Where a humanoid robot's arm leaves the body, a guard must close the gap between a fixed shoulder drive and the body covers, which have a round 136 mm opening on the drive's axis. The drive's case is 116 mm across, with six M5 threads on a 105 mm circle in its front face, and its mounting plate lies 41.5 mm behind that face; an 84 mm disc turns with the arm in front of it. No drive torque passes through the guard, only knocks from cabinets and doorways, and mass counts because it sits high on the robot; 100 a year.

Everything round it is concentric, so the guard is turned from 6061-T6. Six screw holes are the only other work.

The front ring is 6 mm thick, since that is what a cabinet edge hits. Its 90 mm bore leaves 3 mm round the turning disc. Behind the ring a recess of 116.4 mm slips 2.5 mm over the drive's case and centres the guard, so its rim keeps an even 1 mm gap to the covers.

The skirt only has to look closed and survive a knock, so its wall is 1.5 mm. It is 134 mm outside, and the front tapers to 126 so that edges slide off. The skirt ends 2 mm short of the mounting plate, which makes sure the screws pull the ring against the case and not the skirt against the plate.

The part in CadQuery (millimetres):

```python
"""Shoulder flange."""

import math
import cadquery as cq

CLEAR = {2: 2.4, 2.5: 2.9, 3: 3.4, 4: 4.5, 5: 5.5, 6: 6.6, 8: 9, 10: 11}
CASE_BACK = 1.5                 # the reducer's case stands back from its output

MEDIUM_D = 116                  # over the reducer's case
MEDIUM_SHOULDER = 43            # the face by which it is mounted
MEDIUM_BOLTS = 6                # through the case, and as many on the output
MEDIUM_CASE_CIRCLE = 105
MEDIUM_CASE_SCREW = 5
MEDIUM_OUT_D = 84
FLANGE_D, FLANGE_LIP, FLANGE_WALL, FLANGE_PILOT = 134, 6, 1.5, 2.5


def shoulder_flange_section():
    """A guard over the pitch reducer; z = 0 is the front of the reducer's case."""
    bore, rim, inside = MEDIUM_OUT_D + 6, -MEDIUM_SHOULDER + CASE_BACK + 2, FLANGE_D - 2 * FLANGE_WALL
    shoulder, chamfer = FLANGE_D - 8, 1.5
    run, drop = (FLANGE_D - shoulder) / 2, FLANGE_LIP + 14
    along = chamfer / math.hypot(run, drop)
    return [
        (bore / 2, FLANGE_LIP),
        (shoulder / 2 - chamfer, FLANGE_LIP),
        (shoulder / 2 + run * along, FLANGE_LIP - drop * along),
        (FLANGE_D / 2, -14),
        (FLANGE_D / 2, rim),
        (inside / 2, rim),
        (inside / 2, -14),
        ((inside - 5) / 2, -FLANGE_PILOT),
        ((MEDIUM_D + 0.4) / 2, -FLANGE_PILOT),
        ((MEDIUM_D + 0.4) / 2, 0),
        (bore / 2, 0),
    ]


def make_shoulder_flange():
    return (
        cq.Workplane("XZ")
        .polyline(shoulder_flange_section())
        .close()
        .revolve(360, (0, 0), (0, 1))
        .faces(">Z")
        .workplane(origin=(0, 0, FLANGE_LIP))
        .polarArray(MEDIUM_CASE_CIRCLE / 2, 0, 360, MEDIUM_BOLTS)
        .hole(CLEAR[MEDIUM_CASE_SCREW], FLANGE_LIP)
    )


result = make_shoulder_flange()
```
